A robot's forearm ends in a rotary actuator, and the wrist hangs from two parallel plates. This part joins them. All distances run outward from the actuator's output face.

- Output: 46 mm across, with a 20 mm pilot 1.5 mm high. M3 threads, 8 mm deep, at ±17 mm across the plates and ±7 mm along them.
- Plates: 4 mm thick and 38 mm wide, inner faces 22 mm apart, beginning at 10.5 mm. Holes for M4 at 18 mm, ±12 mm along.
- Wires for the hand leave the actuator's 10 mm bore and need their room from 30 mm on.
- Loads: 11 Nm of twist; a knock of 100 N across the hand, 336 mm out.
- It turns ±150° with the forearm.
- 10 a year.

The knock is the hard case: 100 N × 0.336 m = 34 Nm on a face only 46 mm wide. On the four M3 screws that is about 440 N at most, which they bear.

The part is a 6 mm disc with a block on it, 22 mm thick to set the plates' gap and 38 mm wide to back them fully. At the plates' holes the moment is about 32 Nm, or 1.3 kN on each row of M4. The threads run right through the block, so a screw enters from each side. Small, loaded threads are the reason for 7075-T6.

The M3 heads stand on the disc beside the block and end 1.5 mm below the plates. The block stops at 26 mm, clear of the wires. These pass a 12 mm bore, wider than the actuator's, so they meet no edge. It is milled from bar in one piece.

The model, in FreeCAD:

```python
"""Wrist root."""

import FreeCAD as App
import Part
from FreeCAD import Vector

CLEAR = {2: 2.4, 2.5: 2.9, 3: 3.4, 4: 4.5, 5: 5.5, 6: 6.6, 8: 9}
LEAD_IN = 0.5
ROOT_D, ROOT_T, ROOT_L, ROOT_W, ROOT_PILOT = 46, 6, 26, 38, 20
ROOT_SCREWS, ROOT_BOLTS, ROOT_BOLT_Z = [(x, y) for x in (-17, 17) for y in (-7, 7)], (-12, 12), 18
FORK_GAP = 22
X = Vector(1, 0, 0)
Z = Vector(0, 0, 1)


def holes(body, points, way, d, depth):
    """Holes that go in at the points, against this way."""
    return body.cut([Part.makeCylinder(d / 2, depth, point, -way) for point in points])


def seat(body, point, way, d, depth):
    """A bore with a lead-in."""
    body = holes(body, [point], way, d, depth)
    return body.cut(Part.makeCone(d / 2 + LEAD_IN, d / 2, LEAD_IN, point, -way))


root = Part.makeCylinder(ROOT_D / 2, ROOT_T)
root = root.fuse(Part.makeBox(FORK_GAP, ROOT_W, ROOT_L, Vector(-FORK_GAP / 2, -ROOT_W / 2, 0))).removeSplitter()
root = seat(root, Vector(0, 0, 0), -Z, ROOT_PILOT, 2)
root = holes(root, [Vector(0, 0, ROOT_L)], Z, 12, ROOT_L)
root = holes(root, [Vector(x, y, ROOT_T) for x, y in ROOT_SCREWS], Z, CLEAR[3], ROOT_T)
root = holes(root, [Vector(FORK_GAP / 2, y, ROOT_BOLT_Z) for y in ROOT_BOLTS], X, 4, FORK_GAP)

result = root
Part.show(result)
```
